A gait trainer has a forearm rest on each side, carried from a lifting carriage inside a column. This part bridges the gap from the carriage's bracket flange to the sleeve that holds the rest.

- Datum: the flange's outer face. The sleeve's flat inner side is 190 mm out and its centreline 225 mm out. The sleeve is a 70 x 40 x 3 aluminium tube lying fore and aft, 40 high.
- Flange: aluminium, 80 mm fore and aft, 140 high.
- The part passes a vertical slot 74 mm wide in the column's cover.
- Up to two 3 mm leads run inside it, from a hole in the flange 20 mm behind its centreline to one in the sleeve 18 mm ahead of it.
- Load: 500 N down on the rest, up to 1,050 mm ahead of the part's centreline.
- Indoors, wiped with disinfectant. 200 a year.

The load sits far forward, so this short arm mostly twists: 500 N x 1.05 m = 525 N m. A closed tube is right for that, and the leads need a hollow anyway. I use the sleeve's own section, 70 x 40 x 3, with the 70 lying fore and aft. It leaves 2 mm each side in the 74 mm slot and gives equal walls at the weld.

The twist makes 35 MPa of shear, and bending at the flange adds 14 MPa. Together that is about 63 MPa, where welded 6061 still has over 100.

The piece is sawn square to 190 mm and tumbled to take off the burrs that would cut a lead. It is welded at both ends, and the whole bracket is then powder-coated. It has no holes, since the leads enter and leave through its neighbours, and one piece fits either side.

The part in OpenSCAD (millimetres):

```openscad
// Cross arm.

$fn = 96;

TUBE_WALL = 3;
TUBE_R = 4;
CARRIAGE_W = 200;
ARM_X = 335;
SLEEVE_W = 70;
SLEEVE_H = 40;
ARM_FLANGE = [80, 140, 10];

CROSS_ARM_X = CARRIAGE_W / 2 + ARM_FLANGE[2];
CROSS_ARM_L = ARM_X - SLEEVE_W / 2 - CROSS_ARM_X;

module rounded(w, h, r) {
    offset(r = r)
        square([w - 2 * r, h - 2 * r], center = true);
}

// Rectangular hollow section along z.
module tube(w, h, length, wall = TUBE_WALL, r = TUBE_R) {
    linear_extrude(height = length)
        difference() {
            rounded(w, h, r);
            rounded(w - 2 * wall, h - 2 * wall, r - wall);
        }
}

rotate([90, 0, 90])
    tube(SLEEVE_W, SLEEVE_H, CROSS_ARM_L);
```
